Design the fixed half of a fold joint in a cargo drone's arm. The datum is the middle of the joint face, x outward along the arm, z up. A 70 mm carbon tube comes in from behind and ends at x = -94; 5 mm dowels cross it along y at x = -130. The moving half's knuckle fills z = -38.9 to 15.9 round an upright 16 mm pin at x = 5, y = -70. The pin's head, 22 mm across with 18 mm flats and 3 mm thick, must end at z = 29. A latch tongue turns about y = 30, z = 71, reaches 18 mm from there and pulls outward with 1,100 N at x = -8. A 4 mm switch watches it at x = -12, y = 30. Cables coil within 30 mm of the arm's axis. When a front arm is folded, by 138.6 degrees, the moving half's heel comes to rest on this half at y = -54, from x = -18 to -10 and z = -28 to 5. Rotor thrust bends the joint upward with 780 N m. Outdoors; 2,000 a year.

The bending has to pass from a pin at one side into a round tube. Over the 55 mm between the fork's ears, 780 N m makes 14 kN. A hollow box with walls of very different thickness does this lightly, and investment casting in A356 forms it without milling away a solid block.

On the pin's side the wall is 8 mm, with haunches in its corners; the opposite side has 2.5 mm under a raised panel of 1.5 mm. A 9 mm end wall and a funnel lead the force into the tube's socket, which is 71 mm deep and bored to 70.2 mm for the bond. Both ears are 13 mm thick. The upper one keeps 10 mm under the sunk pin head, so the pin bears on it with 14,200 / (16 x 10) = 89 MPa. A 6 mm rib backs that ear.

The keeper on the roof is 8 mm thick, with ramps that guide the tongue in. The cables pass through a 64 mm bore. Fatigue at the pin's bores is still to be tested.

The model, in build123d:

```python
"""Inner hinge b."""

from functools import cache
from build123d import *

TUBE_D = 70
BOND_GAP = 0.2
LEAD_IN = 1
DOWEL_D = 5
INNER_DOWEL = -130
HINGE_L, HINGE_W, HINGE_H, HINGE_WALL, HINGE_BEVEL, HINGE_END_WALL, HINGE_RIB, HINGE_PANEL = 100, 100, 104, 2.5, 12, 9, 4, 1.5
FORK_WALL, HINGE_ROOF, HINGE_HAUNCH, HINGE_FUNNEL = 8, 4, 14, (38, 70, 30)  # walls that lead the fork's couple to the socket
EAR_RIB = (6, 6)  # behind the upper ear: its thickness, and its height at the far end
SOCKET_CONE = (76, 83)
INNER_SOCKET_L = 65
CABLE_BORE = 64
STUB_STOP = -94
PIN_AT = (5, 70)
PIN_D = 16
EAR_R = 15
FORK_LOW, FORK_HIGH, FORK_TOP, FORK_FRAME, FORK_PAD = -39, 16, 29, (-64, -14, 76), (-30, -10, 54)  # the ears' faces; the frame behind them and the heel's pad: from, to, height
LATCH_AT = (-30, 71)
KEEPER_T = 8
KEEPER_Z = 62.5
KEEPER_RAMP = (1.5, 4)
SENSOR_D = 4
SENSOR_X = -12
UP = (Align.CENTER, Align.CENTER, Align.MIN)
X, Y, Z = Vector(1, 0, 0), Vector(0, 1, 0), Vector(0, 0, 1)


def block(xs, ys, zs, mode=Mode.ADD):
    with Locations((min(xs), min(ys), min(zs))):
        Box(abs(xs[1] - xs[0]), abs(ys[1] - ys[0]), abs(zs[1] - zs[0]), align=Align.MIN, mode=mode)


def rod(at, along, d, length, mode=Mode.ADD):
    with Locations(Plane(at, z_dir=along)):
        Cylinder(d / 2, length, align=UP, mode=mode)


def hole(at, along, d, depth):
    rod(at, along, d, depth, Mode.SUBTRACT)


def lead_in(at, along, d, size=LEAD_IN):
    with Locations(Plane(at, z_dir=along)):
        Cone(d / 2 + size, d / 2, size, align=UP, mode=Mode.SUBTRACT)


def dowel_holes(x, roll=0, play=0.0):
    across_it = Y.rotate(Axis.X, roll)
    hole(X * x - across_it * TUBE_D, across_it, DOWEL_D + play, 2 * TUBE_D)


def hinge_box(inset):
    with BuildSketch() as box:
        Rectangle(HINGE_W - 2 * inset, HINGE_H - 2 * inset)
        chamfer(box.vertices().group_by(Axis.X)[0], HINGE_BEVEL - 0.6 * inset)
        fillet(box.vertices(), 4 - inset)
    return box.sketch


@cache
def inner_hinge_room():
    """The cables' room, with haunches on the fork's side and a rib under the keeper. It narrows like a funnel to the socket."""
    y, z, floor, (narrow, wide, length) = HINGE_W / 2 - FORK_WALL, HINGE_H / 2 - HINGE_ROOF, HINGE_END_WALL - HINGE_L, HINGE_FUNNEL
    with BuildPart() as room:
        with BuildSketch(Plane.YZ):
            add(hinge_box(HINGE_WALL))
            Polygon((-HINGE_W, -z), (y - HINGE_HAUNCH, -z), (y, HINGE_HAUNCH - z), (y, z - HINGE_HAUNCH), (y - HINGE_HAUNCH, z), (-HINGE_W, z), align=None, mode=Mode.INTERSECT)
            with Locations((LATCH_AT[0] + 6, HINGE_H / 2)):
                RectangleRounded(22, 11, 1, mode=Mode.SUBTRACT)
        extrude(amount=floor)
        with BuildSketch():
            Polygon((floor, 0), (1, 0), (1, wide), (floor + length, wide), (floor, narrow), align=None)
        revolve(axis=Axis.X, mode=Mode.INTERSECT)
    return room.part


@cache
def inner_hinge_casting(stock=0.4):
    """stock: on the faces that are machined."""
    half_w, half_h, start, (back, web, reach) = HINGE_W / 2, HINGE_H / 2, -HINGE_L - INNER_SOCKET_L, FORK_FRAME
    with BuildPart() as fork:
        with BuildSketch(Plane.XZ):
            tip, gap = EAR_R + PIN_AT[0], [(EAR_R + PIN_AT[0], stock), (web + 7, stock), (web + 5, 0), (web, 0)]
            Polygon((-HINGE_L, -half_h), (tip, -half_h), *[(x, FORK_LOW + more) for x, more in gap], *[(x, FORK_HIGH - more) for x, more in reversed(gap)],
                    (tip, FORK_TOP), (web + HINGE_RIB, FORK_TOP), (web + HINGE_RIB, half_h), (-HINGE_L, half_h), align=None)
            with BuildSketch(mode=Mode.SUBTRACT) as windows:
                with Locations((back + HINGE_RIB, 0)):
                    Rectangle(web - back - HINGE_RIB, HINGE_H - 2 * HINGE_RIB, align=(Align.MIN, Align.CENTER))
                chamfer(windows.vertices(), 9)
                with Locations((back, 0)):
                    RectangleRounded(HINGE_L, HINGE_H - 2 * HINGE_RIB, 4, align=(Align.MAX, Align.CENTER))
        extrude(amount=-PIN_AT[1] - EAR_R)
        with BuildSketch() as plan:
            top = PIN_AT[1] + EAR_R
            Polygon((-HINGE_L, half_w - HINGE_RIB), (0, half_w - HINGE_RIB), (0, PIN_AT[1] - EAR_R), (PIN_AT[0], PIN_AT[1] - EAR_R), (PIN_AT[0], top), (web, top),
                    (back, reach), (-HINGE_L, half_w), align=None)
            with Locations(PIN_AT):
                Circle(EAR_R)
        extrude(amount=half_h, both=True, mode=Mode.INTERSECT)
    with BuildPart() as hinge:
        extrude(Plane.YZ.offset(stock) * hinge_box(0), -HINGE_L - stock, dir=X)
        add(fork.part)
        with BuildSketch(Plane.XY.offset((FORK_HIGH + FORK_TOP) / 2)):  # a rib backs the upper ear
            Polygon((web, half_w), (web, PIN_AT[1] + EAR_R - 2), (back + HINGE_RIB, half_w + EAR_RIB[1]), (back + HINGE_RIB, half_w), align=None)
        extrude(amount=EAR_RIB[0] / 2, both=True)
        block(FORK_PAD[:2], (half_w - 1, FORK_PAD[2]), (FORK_LOW + 11, FORK_HIGH - 11))
        with BuildSketch(Plane.XY.offset(-half_h + 1)):
            with Locations((back + 20, half_w)):
                Ellipse(9, 5)
        extrude(amount=HINGE_H - 2)
        with Locations(Plane((start, 0, 0), z_dir=X)):
            Cone(SOCKET_CONE[0] / 2, SOCKET_CONE[1] / 2, INNER_SOCKET_L, align=UP)
        with BuildSketch(Plane.XZ):  # gussets
            with BuildLine():
                for s in (1, -1):
                    ThreePointArc((start + 8, s * (SOCKET_CONE[0] / 2 - 1)), (start + 36, s * (half_h - 5)), (-HINGE_L, s * half_h))
                for x, z in ((start + 8, SOCKET_CONE[0] / 2 - 1), (-HINGE_L, half_h)):
                    Line((x, -z), (x, z))
            make_face()
        extrude(amount=HINGE_RIB / 2, both=True)
        with BuildSketch(Plane.XZ.offset(half_w)) as panel:
            with Locations((-HINGE_L / 2, 0)):
                Rectangle(HINGE_L - 3, HINGE_H - 2 * HINGE_BEVEL - 4)
            chamfer(panel.vertices().group_by(Axis.X)[-1], 18)
        extrude(amount=HINGE_PANEL, taper=30)
        with BuildSketch(Plane.XY.offset(half_h)):  # keeper, with a ramp for the tongue
            y = LATCH_AT[0]
            Polygon((0, y - 6), (0, y + 18), (2 - KEEPER_T, y + 18), (-KEEPER_T, y + 4), (-KEEPER_T, y - 6), align=None)
        extrude(amount=KEEPER_Z - half_h)
        with BuildSketch(Plane.XZ):  # and one from above, which draws a slack arm home
            Polygon((-KEEPER_T, KEEPER_Z - KEEPER_RAMP[1]), (KEEPER_RAMP[0] - KEEPER_T, KEEPER_Z), (-KEEPER_T, KEEPER_Z), align=None)
        extrude(amount=half_w, mode=Mode.SUBTRACT)
        add(inner_hinge_room(), mode=Mode.SUBTRACT)
        extrude(inner_hinge_room().faces().sort_by(Axis.X)[-1], 1, mode=Mode.SUBTRACT)
        hole((start, 0, 0), X, TUBE_D + BOND_GAP - 2 * stock, STUB_STOP - start)
        hole((start, 0, 0), X, CABLE_BORE, -start)
    return hinge.part


PIN_HEAD_D = 22
PIN_HEAD_FLATS = 18
PIN_HEAD_H = 3


@cache
def make_inner_hinge_a():
    with BuildPart() as hinge:
        add(inner_hinge_casting(0))
        lead_in((-HINGE_L - INNER_SOCKET_L, 0, 0), X, TUBE_D + BOND_GAP)
        hole((*PIN_AT, FORK_TOP), -Z, PIN_D, HINGE_H)
        with BuildSketch(Plane.XY.offset(FORK_TOP)):  # keeps the pin from turning
            with Locations(PIN_AT):
                RectangleRounded(PIN_HEAD_D + 1, PIN_HEAD_FLATS + 0.2, 3.1)
        extrude(amount=-PIN_HEAD_H, mode=Mode.SUBTRACT)
        hole((SENSOR_X, LATCH_AT[0], -HINGE_H / 2), Z, SENSOR_D + 0.1, HINGE_H)  # the lower one drains
        dowel_holes(INNER_DOWEL)
    return hinge.part


result = mirror(make_inner_hinge_a(), Plane.XZ)
```
